- Holds two cable conduits beside the rear of a robot's elbow.
- Datum: the forearm's axis on the elbow cover's flat rear face; x to one side, y up, in millimetres.
- Cover: two M8 threads, 14 deep, at (-266, 50) and (-266, 110).
- A clamp for a 65 mm conduit stands square to that face at (-428, 168), toward the front; one for a 43 mm conduit at (-405, 28), toward the back. Each has a 25 mm foot with an M10 thread.
- A gearbox flange on the cover leaves no room beyond x = -236.
- Take 100 N at each clamp, in any direction, as the conduits swing.
- Indoors, within reach of hands. 400 needed yearly.

Both clamps stand square to the cover's face, so a flat plate carries them without a bend. I cut it by laser from 8 mm mild steel S235, holes included, and paint it.

The outline follows the load: a pad over the two cover screws, a bar sideways to the lower clamp, and an arm up to the other. The bar is 64 mm high where it leaves the pad. With 100 N square to the plate at both clamps, the moment there is 100 × (128 + 105) mm = 23 N m. That bends a 64 × 8 mm section by 34 MPa.

The plate ends at x = -250, 14 mm short of the gearbox. The clamp holes are 11 mm and the cover holes 9 mm, so the screws find their threads without fitting. Outer corners are rounded by 8 or 10 mm, for hands and conduits. The laser leaves the edges themselves sharp, and round corners don't blunt them, so the outline is broken by 0.5 mm on both faces before the plate is painted. The holes' edges lie under screw heads, clamp feet and the cover.

The model, in OpenSCAD:

```openscad
// Side plate. z runs toward the front; the face on z = 8 lies on the elbow cover.

$fn = 96;
eps = 0.1;

// Clearance holes for M8 and M10
CLEARANCE_8 = 9;
CLEARANCE_10 = 11;

SIDE_PLATE_BOLTS = [[-266, 50], [-266, 110]];
SHEET = 8;  // plates and brackets
EDGE_BREAK = 0.5;  // takes the laser's sharp edge off the outline, before painting
SIDE_CLAMPS = [[-428, 168], [-405, 28]];
// x, y, corner radius; counterclockwise
SIDE_PLATE = [
    [-250, 30, 8], [-250, 128, 8], [-290, 128, 8],
    [-300, 70, 8], [-378, 70, 10], [-412, 192, 10],
    [-450, 182, 10], [-422, 6, 10], [-300, 6, 10]
];

function xy(p) = [p[0], p[1]];
function unit(v) = v / norm(v);

// Points of the arc that rounds a corner, with the outline moved inward by inset.
function corner_arc(before, corner, after, inset) =
    let (
        at = xy(corner),
        r = corner[2],
        back = unit(xy(before) - at),
        ahead = unit(xy(after) - at),
        half = acos(back * ahead) / 2,
        side = sign(ahead[0] * back[1] - ahead[1] * back[0]),  // 1 turns left, -1 right
        centre = at + unit(back + ahead) * r / sin(half),
        first = atan2(-back[1], -back[0]) - 90 * side,
        turn = 180 - 2 * half,
        steps = ceil($fn * turn / 360)
    )
    [for (i = [0 : steps])
        let (a = first + side * turn * i / steps)
        centre + (r - side * inset) * [cos(a), sin(a)]];

// An outline with its radii worked out.
function rounded_off(corners, inset = 0) =
    let (n = len(corners))
    [for (i = [0 : n - 1])
        each corner_arc(corners[(i + n - 1) % n], corners[i], corners[(i + 1) % n], inset)];

// A plate with both rims of its outline chamfered.
module plate(corners, thick = SHEET) {
    levels = [  // height, inset
        [0, EDGE_BREAK],
        [EDGE_BREAK, 0],
        [thick - EDGE_BREAK, 0],
        [thick, EDGE_BREAK]
    ];
    n = len(rounded_off(corners));
    top = len(levels) - 1;

    polyhedron(
        points = [
            for (level = levels)
                for (p = rounded_off(corners, level[1]))
                    [p[0], p[1], level[0]]
        ],
        faces = [
            [for (i = [0 : n - 1]) i],
            [for (i = [n - 1 : -1 : 0]) top * n + i],
            for (k = [0 : top - 1])
                for (i = [0 : n - 1])
                    let (j = (i + 1) % n, low = k * n, high = low + n)
                    each [
                        [low + i, high + i, high + j],
                        [low + i, high + j, low + j]
                    ]
        ],
        convexity = 6
    );
}

module holes(spots, d) {
    for (spot = spots)
        translate([spot[0], spot[1], -eps])
            cylinder(d = d, h = SHEET + 2 * eps);
}

difference() {
    plate(SIDE_PLATE);
    holes(SIDE_PLATE_BOLTS, CLEARANCE_8);
    holes(SIDE_CLAMPS, CLEARANCE_10);
}
```
